A thermal camera on an outdoor robot needs a weatherproof body, 200 a year. The datum is the point where the tilt axis crosses the lens axis. On one side, 48 mm out along the tilt axis, a mount seats with a 68 mm flange and a 36 mm spigot, 4 mm long, and four M4 screws on a 57 mm circle. Gasketed end plates close the body; their inner faces stand 97 mm ahead of the datum and 113 mm behind it, and the gaskets take 0.8 mm each. The camera inside is 44 mm wide and reaches from 30 mm below the axis to 22 mm above, on a 4 mm carrier. Between camera and mount, a 50 mm collar needs 9 mm beyond the wall. The mount passes on 12 Nm if the camera is blocked, and a hand may push either end with 100 N.

The section is the same from end to end, so the body is a sawn 6063 extrusion, 208.4 mm long. Milled from solid, a 4.9 kg block would end as about 1 kg.

The outside is 96 × 90 mm. The side walls are 5 mm thick, because one of them takes the mount's M4 threads and needs seven turns. Top and bottom carry no such load and are 3 mm. Shared over four screws at 28.5 mm radius, 12 Nm is about 105 N each.

Each corner has a 13 mm boss, extruded with the profile. It gives the end plates' M4 screws 11 mm of thread and widens the gasket face there. After sawing, the work left is the 36 mm hole and the threads.

The model, in build123d:

```python
"""Thermal housing."""

from collections import namedtuple
from build123d import *

X, Y, Z = Vector(1, 0, 0), Vector(0, 1, 0), Vector(0, 0, 1)
SIDES = (1, -1)
PITCH = {3: 0.5, 4: 0.7, 5: 0.8, 6: 1, 8: 1.25}
CLEARANCE = {3: 3.4, 4: 4.5, 5: 5.5, 6: 6.6, 8: 9}
GASKET_GAP = 0.8
EDGE_BREAK = 0.3
DOWEL_FLOAT = 1  # a dowel's room each way along its slot
Hole = namedtuple("Hole", "at along d depth kind m sink well through way", defaults=(0, 0, None, True, None))


def plain(d, points, along, depth, kind="drill"):
    return [Hole(Vector(p), along, d, depth, kind) for p in points]


def dowel_slot(hole, depth=0, wider=0):
    width = hole.d + wider
    return (Plane(hole.at + hole.along * depth, x_dir=hole.way, z_dir=hole.along) * slot_face(width + 2 * DOWEL_FLOAT, width)).outer_wire()


def clear(m, points, along, depth, well=None):
    """Clearance holes; well is the diameter and depth of a counterbore."""
    return [Hole(Vector(p), along, CLEARANCE[m], depth, "drill", m, well=well) for p in points]


def sunk(m, points, along, depth):
    return [h._replace(sink=round(2.24 * m, 2)) for h in clear(m, points, along, depth)]


def tapped(m, points, along, depth, through=False):
    return [Hole(Vector(p), along, m, depth, "tap", m, through=through) for p in points]


def under(holes, gap, depth, through=False):
    """The threads that the screws of these holes enter, gap further on."""
    return [t for h in holes for t in tapped(h.m, [h.at + h.along * gap], h.along, depth, through)]


def moved(holes, place):
    return [h._replace(at=(place * Pos(h.at)).position, along=(Location((0, 0, 0), place.orientation) * Pos(h.along)).position) for h in holes]


def circle_of(count, diameter, z, first=45):
    return [Vector(diameter / 2, 0, z).rotate(Axis.Z, first + 360 * k / count) for k in range(count)]


def corners(x, y, z):
    return [(i * x, j * y, z) for i in SIDES for j in SIDES]


def drill(holes):
    """Takes the holes out of the piece that is being built."""
    cutters = []
    for h in holes:
        if h.kind == "slot":
            cutters.append(Solid.extrude(Face(dowel_slot(h)), h.along * (h.depth + 0.5 * h.through)))
            cutters.append(Solid.extrude_taper(Face(dowel_slot(h, 0, 2 * EDGE_BREAK)), h.along * EDGE_BREAK, 45))
            continue
        r, mouth = h.d / 2, [(h.d / 2, -0.5)]
        if h.well:
            mouth = [(h.well[0] / 2, -0.5), (h.well[0] / 2, h.well[1]), (r, h.well[1])]
        elif h.sink:
            mouth = [(h.sink / 2, -0.5), (h.sink / 2, 0), (r, h.sink / 2 - r)]
        if h.through:
            end = [(r, h.depth + 0.5), (0, h.depth + 0.5)]
        elif h.kind == "tap":
            core, deep = (h.d - PITCH[h.m]) / 2, h.depth + 2 * PITCH[h.m]
            end = [(r, h.depth), (core, h.depth), (core, deep), (0, deep + 0.6 * core)]
        else:
            end = [(r, h.depth), (0, h.depth + 0.6 * r * (h.kind == "ream"))]
        section = Face(Wire.make_polygon([(x, 0, z) for x, z in [(0, -0.5), *mouth, *end]]))
        cutters.append(Plane(h.at, z_dir=h.along) * Solid.revolve(section, 360, Axis.Z))
    add(cutters, mode=Mode.SUBTRACT)


def facing(points):
    return sum((a.cross(b) for a, b in zip(points, points[1:] + points[:1])), Vector()).normalized()


def outline(points, radius=0):
    """A face through corners (u, v) or (u, v, radius)."""
    points = points if facing([Vector(*p[:2]) for p in points]).Z > 0 else points[::-1]
    with BuildSketch() as sketch:
        Polygon(*(p[:2] for p in points), align=None)
        for r in sorted({p[2] if len(p) > 2 else radius for p in points} - {0}):
            fillet([sketch.vertices().sort_by_distance((*p[:2], 0))[0] for p in points if (p[2] if len(p) > 2 else radius) == r], r)
    return sketch.face()


def slot_face(length, width):
    with BuildSketch() as slot:
        SlotOverall(length, width)
    return slot.face()


def oblong(u0, u1, v0, v1):
    return [(u0, v0), (u1, v0), (u1, v1), (u0, v1)]


def mirrored(half):
    return half + [(-p[0], *p[1:]) for p in reversed(half) if p[0]]


def plate(points, plane, start, end, holes=(), windows=(), radius=0):
    with BuildPart() as piece:
        extrude(plane.offset(start) * outline(points, radius), end - start, dir=plane.z_dir)
        for window, corner in windows:
            extrude(plane.offset(start) * outline(window, corner), end - start, dir=plane.z_dir, mode=Mode.SUBTRACT)
        if holes:
            drill(holes)
    return piece.part


def pointing(at, z_dir, x_dir=None):
    return Plane(Vector(at), x_dir=x_dir, z_dir=z_dir).location


PLATE_T = 8
DECK_T = 5
Grommet = namedtuple("Grommet", "hole wall bore ways", defaults=(1,))
GROMMETS = {"Motor": Grommet(20, DECK_T, 8), "Riser": Grommet(26, DECK_T, 5.5, 3), "Deck": Grommet(16, DECK_T, 4.5), "Lid": Grommet(17, 3, 5),
            "Mast": Grommet(18, PLATE_T, 5, 2), "Speaker": Grommet(12, PLATE_T, 2.5, 2), "Lead": Grommet(8, 3, 3)}
HEAD_R = 6
LID_T = 6
BOSS = 13


def ported(u, v0, v1, side_wall, floor, roof, play=0):
    """The inside of a profile that has a screw boss in each corner."""
    a, low, high, b = u - side_wall - play, v0 + floor + play, v1 - roof - play, BOSS + play
    return mirrored([(u - b, low, 1.5), (u - b, v0 + b, 3.2), (a, v0 + b, 1.5), (a, v1 - b, 1.5), (u - b, v1 - b, 3.2), (u - b, high, 1.5)])


CAMERA_X, CAMERA_W, CAMERA_H, CAMERA_FRONT, CAMERA_BACK, CAMERA_WALLS = 116, 96, 90, -103, 119, (5, 3)
HUB_WALL = CAMERA_X - CAMERA_W / 2
CAMERA_PILOT = 36
CAMERA_HUB_HOLES = sunk(4, circle_of(4, 57, HUB_WALL - 4), Z, 4)
CAMERA_OUTLINE = oblong(-CAMERA_W / 2, CAMERA_W / 2, -CAMERA_H / 2, CAMERA_H / 2)
CAMERA_INSIDE = ported(CAMERA_W / 2, -CAMERA_H / 2, CAMERA_H / 2, CAMERA_WALLS[0], CAMERA_WALLS[1], CAMERA_WALLS[1])
TUBE_ENDS = (CAMERA_FRONT + LID_T + GASKET_GAP, CAMERA_BACK - LID_T - GASKET_GAP)
end_holes = lambda y, along: clear(4, [(x, y, z) for x, z, _ in corners(CAMERA_W / 2 - 7.5, CAMERA_H / 2 - 7.5, 0)], along, LID_T)
FRONT_HOLES, BACK_HOLES = end_holes(CAMERA_FRONT, Y), end_holes(CAMERA_BACK, -Y)
VISOR_T = 3
LAMP_CABLE_Y = -66
LAMP_HOLES = clear(3, [(side * 32, -70, CAMERA_H / 2 + VISOR_T) for side in SIDES], -Z, VISOR_T)
LAMP_WAY = plain(GROMMETS["Lead"].hole, [(0, LAMP_CABLE_Y, CAMERA_H / 2)], -Z, CAMERA_WALLS[1])
hub_place = lambda side: pointing((0, 0, 0), X * side, -Z)


def tube_holes(side):
    hub = moved(under(CAMERA_HUB_HOLES, 4, CAMERA_WALLS[0], True), Pos(-side * CAMERA_X, 0, 0) * hub_place(side))
    lamp = under(LAMP_HOLES, VISOR_T, CAMERA_WALLS[1], True) + LAMP_WAY
    return hub + under(FRONT_HOLES + BACK_HOLES, LID_T + GASKET_GAP, 11) + lamp * (side < 0)


side = 1

holes = tube_holes(side) + plain(CAMERA_PILOT, [(-side * CAMERA_W / 2, 0, 0)], X * side, CAMERA_WALLS[0])

result = plate(CAMERA_OUTLINE, Plane.XZ, -TUBE_ENDS[1], -TUBE_ENDS[0], holes, [(CAMERA_INSIDE, 0)], radius=HEAD_R)
```
